Until a servo motor is fitted, the hardened teeth of its pinion need protection from knocks, and hands need protection from the teeth. The pinion stands 21 mm out of the shaft's end, is 16.8 mm across its tips and has a 1 mm chamfer at its free end. The guard must stay on by itself in transport and storage, come off by hand without a tool, and leave nothing behind on the oily teeth; one goes with each motor, 2,000 a year.

A length of soft tube does the whole job, so no mould is needed. TPE tube of 19 mm with a 1.3 mm wall has a bore of 16.4 mm. The 16.8 mm tips stretch it by 0.4 mm, about 2.4%, which is enough to hold by friction and still lets it be pulled off by hand.

It is cut square to 20 mm with a rotary knife; a saw would tear the soft wall and leave crumbs, which the oily teeth would pick up. Pushed against the shaft's end, it covers all of the teeth but the last millimetre, which is the chamfered end. There is no closed end, so no air is trapped when it is pushed on.

The model, in FreeCAD:

```python
"""Pinion guard."""

import FreeCAD as App
import Part
from FreeCAD import Vector

GUARD_D = 19
GUARD_WALL = 1.3
GUARD_L = 20

inner = GUARD_D - 2 * GUARD_WALL
outer = GUARD_D
length = GUARD_L

ring = Part.makeCylinder(outer / 2, length).cut(Part.makeCylinder(inner / 2, length))

result = ring
Part.show(result)
```
